Granular fertiliser bridges in the neck of a drone's hopper. We want a stirrer there that breaks the bridges and keeps granules moving over the outlet.

It sits on an upright shaft. Take z = 0 at the shaft's shoulder. Above it the shaft is an 8 mm square with its corners rounded to 10 mm, 2.8 mm high, with an M5 thread in its end. The neck's inner radius is 77 mm. Three closed rivet nuts, 6 mm in diameter, stand in through its wall at z = -11.5 and reach a radius of 66.3 mm. A fixed tower of 13.2 mm radius reaches up to z = -4. The metering gate lies at z = -24 and must not be touched. Above z = 0 the hopper widens.

The shaft turns at 60 rpm in either direction, with 2.5 N m in normal work and 4 N m when jammed. Granules measure 1 to 8 mm and are often damp. 200 a year.

Bridges form in the hopper's mouth, and dead heaps form on the gate, so the two ends do different work. One arm is bent down beyond the tower and sweeps 9 mm above the gate. The other rises by 7 mm and stirs the mouth.

Their corners reach radii of 57 and 63 mm, which leaves at least 14 mm to the neck's wall, so that an 8 mm granule is not trapped there. The lower arm is the shorter one because of the nuts and the gate, and its gaps to both are 9 mm. With its corners at 65 mm and its tip 5 mm above the gate, it would pass the nuts' ends at 3 mm, and granules a little larger than these gaps could wedge there. One gap is still too small: the strip passes the tower's top at 4 mm, and granules a little larger than that can wedge there. The gap over the tower must be filled with a loose acetal ring round the shaft, which is 10 mm thick there: 26 mm outside, 10.2 mm inside and 3.5 mm high. The 0.5 mm that is left lets no granule in.

It is a strip of 304, 18 x 3 mm, cut by laser and bent twice at 4.5 mm inside radius. The laser also cuts the square hole, 0.1 mm larger than the shaft, so that torque passes through the flats and the M5 screw only holds the strip down. The weakest section is beside this hole: 4 N m over 147 mm³ makes 27 MPa in bending.

The model, in build123d, which lacks the ring, a piece of its own:

```python
"""Agitator. One end sweeps the gate, the other stirs the funnel's mouth."""

from build123d import *

def prism(faces, z0, z1, mode=Mode.ADD):
    add([Solid.extrude(Pos(0, 0, z0) * face, (0, 0, z1 - z0)) for face in (faces if isinstance(faces, list) else [faces])], mode=mode)


def outline(corners):
    """A face through corners (x, y) or (x, y, radius)."""
    flat = [c[:2] for c in corners]
    if sum(a[0] * b[1] - a[1] * b[0] for a, b in zip(flat, flat[1:] + flat[:1])) < 0:
        flat.reverse()
    face = Face(Wire.make_polygon(flat))
    for x, y, *radius in corners:
        if radius and radius[0]:
            face = face.fillet_2d(radius[0], [face.vertices().sort_by_distance((x, y, 0))[0]])
    return face


def strip(corners, t, radius):
    """The section of a bent sheet: its underside runs through the corners, and the metal lies to their left."""
    points = [Vector(*c) for c in corners]
    lefts = [(b - a).normalized().rotate(Axis.Z, 90) for a, b in zip(points, points[1:])]
    under, over = [corners[0]], [tuple(points[0] + lefts[0] * t)[:2]]
    for corner, point, a, b in zip(corners[1:], points[1:], lefts, lefts[1:]):
        rises = a.cross(b).Z > 0
        under.append((*corner, radius + t * rises))
        over.append((*tuple(point + (a + b) * (t / (1 + a.dot(b))))[:2], radius + t * (not rises)))
    return outline([*under, corners[-1], tuple(points[-1] + lefts[-1] * t)[:2], *reversed(over)])


AGITATOR = [(-54, -15), (-44, 0), (42, 0), (62, 7)]  # the lower arm clears the gate and the neck's nuts by 9
AGITATOR_T = 3
AGITATOR_W = 18
AGITATOR_R = 4.5
DRIVE_FLATS = 8
DRIVE_PLAY = 0.1


def flatted_hole():
    with BuildSketch() as hole:
        Circle(5 + DRIVE_PLAY / 2)
        Rectangle(DRIVE_FLATS + DRIVE_PLAY, DRIVE_FLATS + DRIVE_PLAY, mode=Mode.INTERSECT)
    return hole.face()


with BuildPart() as agitator:
    extrude(Plane.XZ * strip(AGITATOR, AGITATOR_T, AGITATOR_R), AGITATOR_W / 2, both=True)
    prism(flatted_hole(), 0, AGITATOR_T, Mode.SUBTRACT)

result = agitator.part
```
